This is the core of the counter mass in a vibratory feeder drive: it ties two leaf-spring packs together, carries two side plates and is the slideway for a magnet. Weight is welcome, 0.6 kg or more.

Take x = 0 at the middle side screw, positive rearward, z = 0 at the slideway on top. Side plates stand 47 mm apart, each with three M5 screws at x -45, 0 and 45, z -11, entering 8 mm. The spring packs, 36 mm wide, lean 13° rearward going up and bear at x -63.0, z -10.5 and x 66.6, z -9.9, each with two M5 screws 19 mm apart, entering 9 mm. The magnet's mount, 46.95 mm wide, rests at x 24.5 to 34.5 and its 20 mm wide foot at x -8.5 to 3.5; both slide 0.9 mm forward and 3 mm back. An earth wire with an 8 mm wide lug must come up from below x 0 to behind the mount. Keep above z -23. Spring force is about 250 N, reversing at 100 Hz. 1,500 a year.

Weight is wanted and room is short, so this is solid mild steel, sawn from bar and milled: 47 mm wide, 18 mm high, about 0.7 kg. The 47 mm width sets the side plates apart and gives the 46.95 mm mount its sliding play, so I hold it within 0.02 mm.

The ends narrow to 36 mm tongues, as wide as the packs, with 2 mm radii at their roots. Their faces are milled at 13° with the bar tilted.

A 10 mm slot, 88 mm long, runs down the middle. The 8 mm lug passes through it and comes up behind the mount, while the mount and the 20 mm foot bridge it and still bear on both sides. Side threads are 10.5 mm deep, and their drilled ends stop 5.5 mm short of the slot. The end threads are 12.5 mm deep for the longer screws.

CAD program (FreeCAD, mm):

```python
"""Beam. The brief's x = 0, z = 0 lies at x = 85, z = 45 here."""

from math import cos, radians, sin

import FreeCAD as App
import Part
from FreeCAD import Vector

M5 = (5, 4.2)
RUN_OUT, MOUTH = 2.5, 0.3  # drilled beyond a thread; countersunk beyond it
TAP, DEEP_TAP = 10.5, 12.5  # three pitches or more past the screws' tips
ROOT_R = 2
FRONT, REAR = ENDS = SIDES = (-1, 1)
LEAN = 13
LEAF_X, LEAF_Z = {FRONT: 14.5, REAR: 147}, 8.5  # the main leaf's inner face, at its bottom row of screws
ROWS = (0, 27, 79)  # base, beam and top plate, along the leaf
LEAF_W = 36
LEAF_PITCH = 19
CLAMP_T = 1.5
BASE_L = 170
BEAM_X, BEAM_Z, BEAM_L, BEAM_W, BEAM_H = 85, 36, 120, 47, 18
SIDE_PITCH, SIDE_ROW_Z = 45, 34
PASSAGE_X, PASSAGE_W = (60, 138), 10  # slot in the beam: takes away steel beneath the magnet's lower pole, which ends 3 mm above the slideway, and passes the earth wire and its lug
THROW = radians(LEAN)
SWING = Vector(cos(THROW), 0, -sin(THROW))
DOWN = Vector(0, 0, -1)


def seat(end, row=0):
    """A spring seat, one spacer behind the leaf: y runs up the leaf, z points away from the drive."""
    origin = Vector(LEAF_X[end] + ROWS[row] * sin(THROW), 0, LEAF_Z + ROWS[row] * cos(THROW))
    x_dir, z_dir = Vector(0, end, 0), SWING * end
    return App.Placement(origin - z_dir * CLAMP_T, App.Rotation(x_dir, z_dir.cross(x_dir), z_dir, "ZXY"))


def seat_holes(row, ends=ENDS):
    return [seat(end, row) * App.Placement(Vector(s * LEAF_PITCH / 2, 0, 0), App.Rotation())
            for end in ends for s in SIDES]


def flank(side, x, z):
    """A place on the inner face of a side plate, z pointing outward."""
    return App.Placement(Vector(x, side * BEAM_W / 2, z), App.Rotation(Vector(1, 0, 0), -90 * side))


def beam_holes(sides=SIDES):
    return [flank(s, BEAM_X + i * SIDE_PITCH, SIDE_ROW_Z) for s in sides for i in (-1, 0, 1)]


def tapped(thread, depth):
    """The room of a tapped hole, from z = 0 down."""
    hole = Part.makeCylinder(thread[0] / 2, depth, Vector(), DOWN)
    hole = hole.fuse(Part.makeCylinder(thread[1] / 2, depth + RUN_OUT, Vector(), DOWN))
    hole = hole.fuse(Part.makeCone(thread[0] / 2 + MOUTH, thread[0] / 2, MOUTH, Vector(), DOWN))
    return hole.removeSplitter()


side_hole, seat_hole = tapped(M5, TAP), tapped(M5, DEEP_TAP)
bottom = BEAM_Z - BEAM_H / 2

beam = Part.makeBox(BEAM_L, BEAM_W, BEAM_H, Vector(BEAM_X - BEAM_L / 2, -BEAM_W / 2, bottom))
# tongues as wide as the leaves
tongues = Part.makeBox(BASE_L, LEAF_W, BEAM_H, Vector(BEAM_X - BASE_L / 2, -LEAF_W / 2, bottom))
beam = beam.fuse(tongues).removeSplitter()
roots = [e for e in beam.Edges
         if abs(e.BoundBox.ZLength - BEAM_H) < 0.01
         and abs(abs(e.CenterOfMass.x - BEAM_X) - BEAM_L / 2) < 0.01
         and abs(abs(e.CenterOfMass.y) - LEAF_W / 2) < 0.01]
beam = beam.makeFillet(ROOT_R, roots)

# the ends lean with the leaves
for end in ENDS:
    beyond = Part.makeBox(BASE_L, BASE_L, BASE_L, Vector(-BASE_L / 2, -BASE_L / 2, 0))
    beam = beam.cut(beyond.transformed(seat(end).toMatrix()))

x0, x1 = PASSAGE_X
r = PASSAGE_W / 2
passage = Part.Wire([
    Part.LineSegment(Vector(x0, -r, bottom), Vector(x1, -r, bottom)).toShape(),
    Part.Arc(Vector(x1, -r, bottom), Vector(x1 + r, 0, bottom), Vector(x1, r, bottom)).toShape(),
    Part.LineSegment(Vector(x1, r, bottom), Vector(x0, r, bottom)).toShape(),
    Part.Arc(Vector(x0, r, bottom), Vector(x0 - r, 0, bottom), Vector(x0, -r, bottom)).toShape(),
])
beam = beam.cut(Part.Face(passage).extrude(Vector(0, 0, BEAM_H)))

for place in seat_holes(1):
    beam = beam.cut(seat_hole.transformed(place.toMatrix()))
for place in beam_holes():
    beam = beam.cut(side_hole.transformed(place.toMatrix()))

result = beam
Part.show(result)
```
